This part joins a helicopter's round tail boom to the two flat plates of its frame. Datum: boom axis and the boom's front edge, with distances measured forward or aft of that edge.

- Boom: 190 mm outside at the edge, 1.2 mm wall, narrowing 3.1 mm per 100 mm. It has eight 5.5 mm holes, evenly spaced, 15 mm aft; the lowest two lie 22.5° either side of straight down.
- Plates: 4 mm thick, inner faces 110 mm apart, ending 8 mm forward of the edge.
- A 20 mm shaft turns on the axis. Its coupling's 64 mm flange ends 77 mm forward; a 32 mm boss reaches to 53 mm forward.
- A 5 mm cable enters the boom 72 mm left of the axis.
- Load: 210 N sideways, 3,025 mm aft, in either direction, with no play allowed.
- Outdoor use. We need 20 a year.

The side load makes a moment of about 640 N·m, which the plates feel as 5.6 kN fore and aft. Screws in clearance holes could slip under a load that reverses, so two 12 mm dowels a side carry it, at 2.8 kN and 25 MPa each. Five M8 screws a side clamp the joint.

The ring is turned from 6061-T6. Its front is a 156 mm block, 48 mm long, with flats milled 110 mm apart. A 6 mm flange takes the boom's edge. Behind it a 186.1 mm spigot, 30 mm long, leaves about 0.3 mm for adhesive at its end and has eight M5 threads as well. The spigot's wall is only 7.5 mm, to save weight.

The 56 mm bore clears shaft and boss. A 12 mm hole passes the cable through the flange, outside the flats. The cable works the tail rotor's pitch, and in a bare hole it would have only 3.5 mm of room all round, so vibration could chafe it through on the sharp edges. Both edges are therefore rounded by 1 mm, and a 12 mm length of rubber hose, 12 mm outside and 6 mm inside, is glued into the hole and stands out 3 mm at each end. The cable is threaded through it before its plug is fitted. The dowel holes are drilled and reamed with both plates screwed on, so the three stay together as a set.

The part in FreeCAD (millimetres):

```python
"""Root ring.

The origin is on the boom's axis at its front edge; x points down, y to the right and z aft.
BOOM_Y, BOOM_Z and BOOM_ROWS are places in the whole helicopter; BOOM_Y and BOOM_Z are those of this origin.
"""

import math
import FreeCAD as App
import Part
from FreeCAD import Vector

BOOM_Z = 1248
FRAME_HALF, PLATE = 55, 4  # between the side plates, and their thickness
SIDES = (1, -1)
PITCH = {3: 0.5, 4: 0.7, 5: 0.8, 6: 1.0, 8: 1.25, 10: 1.5}
LEAD_IN = 0.5
SNUG = 0.02


def polar(radius, degrees):
    return radius * math.cos(math.radians(degrees)), radius * math.sin(math.radians(degrees))


def stepped(start, outside, inside=None, lead=LEAD_IN):
    """The half section of a round piece. From z = start, each (d, z) is a diameter that runs to that height; outer corners get a lead-in."""
    def run(rows):
        return [Vector(d / 2, 0, z) for (d, end), begin in zip(rows, [start] + [z for _, z in rows]) for z in (begin, end)]
    corners, points = run(outside) + run(inside or [(0, outside[-1][1])])[::-1], []
    for a, p, b in zip(corners[-1:] + corners, corners, corners[1:] + corners[:1]):
        broken = p.x > 0 and (p - a).cross(b - p).y < 0 and min((p - a).Length, (b - p).Length) > 2.2 * lead > 0
        points += [p + (a - p).normalize() * lead, p + (b - p).normalize() * lead] if broken else [p]
    return Part.Face(Part.makePolygon(points + points[:1]))


def drilled(shape, d, depth, spot, out):
    return shape.cut(Part.makeCylinder(d / 2, depth, spot, out * -1))


def tapped(shape, size, depth, spot, out):
    """A blind thread, with its core hole three pitches deeper."""
    shape = drilled(shape, size, depth, spot, out)
    return drilled(shape, size - PITCH[size], depth + 3 * PITCH[size], spot, out)


BOOM_ROWS = (499, 521)
BOOM_SCREWS = ((-16, 16), (-40, 0, 40))
BOOM_DOWEL = (12, 24)
BOOM_SPOTS = [(y, BOOM_Z + z) for y, row in zip(BOOM_ROWS, BOOM_SCREWS) for z in row]
BOOM_DOWEL_SPOTS = [(BOOM_ROWS[0], BOOM_Z + z) for z in BOOM_SCREWS[1][::2]]  # they carry the boom's moments in shear
BOOM_Y, BOOM_LONG, BOOM_ROOT_D, BOOM_END_D, BOOM_WALL, BOND = 540, 2950, 190, 98, 1.2, 0.3
SPIGOT = 30
BOOM_SCREW_SPOTS = [(SPIGOT / 2, 22.5 + 45 * k) for k in range(8)]
BOOM_CABLE_X = 72
ROOT_BLOCK, ROOT_BLOCK_D, ROOT_BORE = 54, 156, 56


def boom_radius(z):
    return (BOOM_ROOT_D + (BOOM_END_D - BOOM_ROOT_D) * z / BOOM_LONG) / 2


spigot = round(2 * (boom_radius(SPIGOT) - BOOM_WALL - BOND), 1)
profile = stepped(-ROOT_BLOCK, [(ROOT_BLOCK_D, -6), (BOOM_ROOT_D, 0), (spigot, SPIGOT)], [(ROOT_BORE, 0), (spigot - 15, SPIGOT)])
ring = profile.revolve(Vector(0, 0, 0), Vector(0, 0, 1), 360)
for s in SIDES:
    ring = ring.cut(Part.makeBox(BOOM_ROOT_D, 60, ROOT_BLOCK, Vector(-BOOM_ROOT_D / 2, s * (FRAME_HALF + 30) - 30, -6 - ROOT_BLOCK)))
ring = ring.removeSplitter()

for s in SIDES:
    out = Vector(0, s, 0)
    for y, z in BOOM_SPOTS:
        ring = tapped(ring, 8, 18, Vector(BOOM_Z - z, s * FRAME_HALF, y - BOOM_Y), out)
    for y, z in BOOM_DOWEL_SPOTS:
        spot = Vector(BOOM_Z - z, s * FRAME_HALF, y - BOOM_Y)
        depth = BOOM_DOWEL[1] - PLATE
        ring = drilled(ring, BOOM_DOWEL[0] - SNUG, depth, spot, out)
        # the drill's point
        ring = ring.cut(Part.makeCone(BOOM_DOWEL[0] / 2 - 0.12, 0, 0.3 * (BOOM_DOWEL[0] - 0.24), spot - out * depth, out * -1))

for z, a in BOOM_SCREW_SPOTS:
    ring = drilled(ring, 5, 12, Vector(*polar(spigot / 2 + 1, a), z), Vector(*polar(1, a), 0))

ring = drilled(ring, 12, 6, Vector(0, -BOOM_CABLE_X, 0), Vector(0, 0, 1)).removeSplitter()
# the cable's hole, which a glued-in rubber hose lines
ring = ring.makeFillet(1, [e for e in ring.Edges if isinstance(e.Curve, Part.Circle) and abs(e.Curve.Center.y + BOOM_CABLE_X) < 0.1])

result = ring
Part.show(result)
```
